- Joins a robot's drive wheel to its axle.
- Datum: the end face of a sleeve on the axle, against which the hub is clamped; z runs outward.
- Axle: 20 mm, ending at z 29, with an M8 screw and a 30 mm washer in its end. A 6 mm wide key stands 2.5 mm out of it from z 1.5 to 26.5.
- Wheel: 4 mm web with its inner face at z 8, centre bore 40 mm, four 9 mm holes on a 70 mm circle. Its M8 screws go in from outside.
- Torque: 40 N m at peak, reversing.
- The wheel must come off without disturbing the axle.
- Wet turf and hose water. Two per robot, 2,000 a year.

The key decides the material. At 40 N m it pushes with 4 kN on a flank of 19 x 2.5 mm, which is 84 MPa, and it reverses at every change of direction. C45 steel takes that without the keyway wearing loose, and it holds M8 threads in a thin flange.

I turn it with an 8 mm flange, 89 mm across, at the inner end. The wheel's web lies on that flange, and the four tapped holes give one diameter of thread. A 39.9 mm spigot centres the wheel's bore, so the screws only clamp.

The hub is 30 mm long and ends 1 mm beyond the axle, so the end washer bears on it. The bore is 20 H7 to slide on. The keyway is broached right through, 2.8 mm deep, which leaves 0.3 mm over the key. Zinc plating keeps rust off.

The model, in build123d:

```python
"""Wheel hub."""

from build123d import *

WHEEL_PCD = 70
HUB_L = 30
HUB_FLANGE_T = 8
HUB_KEYWAY = 12.8
HUB_IN = [(10.51, 0), (10.01, 0.5), (10.01, HUB_L)]  # 20 H7
HUB_OUT = [(19, HUB_L), (19.95, 29), (19.95, HUB_FLANGE_T), (44, HUB_FLANGE_T), (44.5, 7.5)]
HUB_RIM = [(44, 0), (44.5, 0.5)]
PARALLEL_KEY_B = 6  # width


def outline(points, radius=0):
    """A polygon with rounded corners."""
    with BuildSketch() as sketch:
        Polygon(*points, align=None)
        if radius:
            fillet(sketch.vertices(), radius)
    return sketch.sketch


def span(x0, x1, y0, y1, radius=0):
    return outline([(x0, y0), (x1, y0), (x1, y1), (x0, y1)], radius)


def half_section(points, radius=0):
    """(radius, z) points of a round piece, ready to revolve about z."""
    return Plane.XZ * outline(points, radius)


with BuildPart() as hub:
    revolve(half_section(HUB_IN + HUB_OUT + HUB_RIM[::-1]), Axis.Z)
    extrude(span(0, HUB_KEYWAY, -PARALLEL_KEY_B / 2, PARALLEL_KEY_B / 2), HUB_L, mode=Mode.SUBTRACT)
    with PolarLocations(WHEEL_PCD / 2, 4, 45):
        Hole(8 / 2)

result = hub.part
```
